Every tool on this robot arm is bolted to this part, and rental crews will change tools often.
- Tool side: ISO 9409-1-160-11-M12, which is 200 mm outside, eleven M12 threads and a 12 mm dowel hole on a 160 mm circle, and a 100 mm centring recess. The tool face is 20 mm in front of the reducer's output face, the datum.
- Reducer side: output 144 mm across, standing 7 mm proud of its case, which is 160 mm across at that end. It has six M10 threads on a 124 mm circle and an 8 mm dowel, 62 mm off the axis and 15° from the nearest thread, that sets the angle. An O-ring of 65 mm bore, in a groove in the output face, seals the oil against this part.
- The reducer is filled with oil through its centre, without removing this part.
- Loads: 225 kg with its centre 300 mm in front, and 1,700 N m peak twist.
- 1,000 a year.

Standard and reducer fix both faces; the work is in fitting them into 20 mm. I turn it from C45 bar, which bears repeated use of the M12 threads better than aluminium, and blacken it.

The rim reaches 2 mm back over the reducer's output and centres on its 144 mm edge, still 5 mm clear of the case. The M12 threads lie outside that edge and go right through, for the longest engagement. But a tool screw that enters more than 27 mm strikes the reducer's case and jams the axis, so "M12 MAX 22 DEEP" is peened into the rim, in dotted letters 7 mm high. The mark only warns; a blind thread would stop a long screw, but with the tool still loose. The six M10 screws sit between them in angle, with heads sunk 11 mm so that the tool face stays flat. At about 50 kN each and a friction of 0.11 they hold 6 × 50 × 0.11 × 62 = 2,000 N m, above the peak. The reducer's dowel enters a radial slot, so it sets the angle without fighting the centring. In the middle, at the bottom of the recess, an M16 × 1.5 plug gives access to the oil. Its seat lies 7.5 mm from the output face, which keeps the 4 mm head 0.5 mm below the floor of the 8 mm recess. With the seat at 9 mm the head would stand 1 mm above that floor and stop a tool's spigot longer than 7 mm.

The part in CadQuery (millimetres):

```python
"""Tool flange."""

import math
import cadquery as cq

LEAD_IN = 0.8
ZERO_MARK = (4, 3)  # two of these dots face each other across a joint that stands at zero
TOOL_FLANGE, TOOL_CIRCLE, TOOL_RECESS = (200, 20), 160, (100, 8)  # ISO 9409-1-160-11-M12
TOOL_PLUG_Z = 7.5  # seat of the oil plug, from the reducer's output face; its 4 mm head stays below the floor of the recess
# Peened into the rim before blackening: a tool screw that enters more than 27 mm strikes the reducer's case
SCREW_LIMIT = [
    "#   #  #  ###   #   #  #  # #   ### ###   ##  ### ### ## ",
    "## ## ##    #   ## ## # # # #     #   #   # # #   #   # #",
    "# # #  #  ###   # # # ###  #    ### ###   # # ##  ##  ## ",
    "#   #  #  #     #   # # # # #   #   #     # # #   #   #  ",
    "#   # ### ###   #   # # # # #   ### ###   ##  ### ### #  ",
]
PEEN_DOT, PEEN_PITCH, PEEN_START = (1, 0.3), 1.5, 0.2  # the dots are cut from just outside the rim
CARRIER = 144
OIL_PORT = 16
DRILL_POINT, JOBBER_POINT = 0.18, 0.3  # height of a 140 and of a 118 degree point, in diameters
TOOL_THREAD = 12
TOOL_DOWEL, TOOL_DOWEL_DRILL = (12, 14), (11.8, 16)  # reamed, drilled: diameter, depth
BOLT_CIRCLE, BOLT_GRIP, BOLT_CLEARANCE, BOLT_COUNTERBORE = 124, 9, 11, 18
DOWEL = (8, 20)
DOWEL_SLOT = (10, 8.06)  # the rim centres the flange, and the dowel only sets the angle

rim, height = TOOL_FLANGE[0] / 2, TOOL_FLANGE[1]
recess, floor = TOOL_RECESS[0] / 2, TOOL_FLANGE[1] - TOOL_RECESS[1]

TOOL_FLANGE_PROFILE = [
    (19, 0), (CARRIER / 2, 0), (CARRIER / 2, -1.5), (CARRIER / 2 + 0.5, -2), (rim - 1, -2), (rim, -1),
    (rim, height - 1), (rim - 1, height), (recess + LEAD_IN, height),
    (recess, height - LEAD_IN), (recess, floor), (19, floor),
    (19, TOOL_PLUG_Z), (OIL_PORT / 2, TOOL_PLUG_Z), (OIL_PORT / 2, 0.5), (19, 0.5),
]
blank = cq.Workplane("XZ").polyline(TOOL_FLANGE_PROFILE).close().revolve(360, (0, 0, 0), (0, 1, 0))

# tool threads and tool flange holes
tool_face = cq.Workplane("XY", origin=(0, 0, height))
piece = (
    blank
    .copyWorkplane(tool_face)
    .polarArray(TOOL_CIRCLE / 2, 30, 300, 11)
    .hole(TOOL_THREAD)
    .copyWorkplane(tool_face)
    .polarArray(BOLT_CIRCLE / 2, 15, 360, 6)
    .cboreHole(BOLT_CLEARANCE, BOLT_COUNTERBORE, height - BOLT_GRIP)
)

# tool dowel
(reamer, reamed_depth), (drill, drill_depth) = TOOL_DOWEL, TOOL_DOWEL_DRILL
tool_dowel = (
    cq.Workplane("XZ", origin=(TOOL_CIRCLE / 2, 0, height))
    .polyline([
        (0, 0), (reamer / 2, 0), (reamer / 2, -reamed_depth), (drill / 2, -reamed_depth),
        (drill / 2, -drill_depth), (0, -drill_depth - DRILL_POINT * drill),
    ])
    .close()
    .revolve(360, (0, 0, 0), (0, 1, 0))
)

# tool flange dowel slot
dowel_slot = (
    cq.Workplane("XY", origin=(BOLT_CIRCLE / 2, 0, 0))
    .slot2D(*DOWEL_SLOT)
    .extrude(DOWEL[1] / 2 + 1)
)

# zero mark
d, depth = ZERO_MARK
zero_mark = (
    cq.Workplane("XY", origin=(0, 0, 5))
    .polyline([(0, rim + 1), (d / 2, rim + 1), (d / 2, rim - depth), (0, rim - depth - JOBBER_POINT * d)])
    .close()
    .revolve(360, (0, 0, 0), (0, 1, 0))
)
piece = piece.cut(tool_dowel).cut(dowel_slot).cut(zero_mark)

# The text on the rim lies opposite the zero mark and is upright with the tool face up
d, depth = PEEN_DOT
start = rim + PEEN_START
peen_dot = (
    cq.Workplane("XY")
    .polyline([(start, 0), (start, d / 2), (start - depth, d / 2), (start - depth - JOBBER_POINT * d, 0)])
    .close()
    .revolve(360, (0, 0, 0), (1, 0, 0))
    .val()
)
dots = []
for k, column in enumerate(zip(*SCREW_LIMIT)):
    angle = math.degrees(PEEN_PITCH * (k - len(SCREW_LIMIT[0]) / 2) / rim) - 90
    for row, dot in enumerate(column):
        if dot == "#":
            z = height / 2 + PEEN_PITCH * (2 - row)
            dots.append(peen_dot.moved(cq.Location((0, 0, z), (0, 0, 1), angle)))

result = piece.cut(cq.Compound.makeCompound(dots))
```
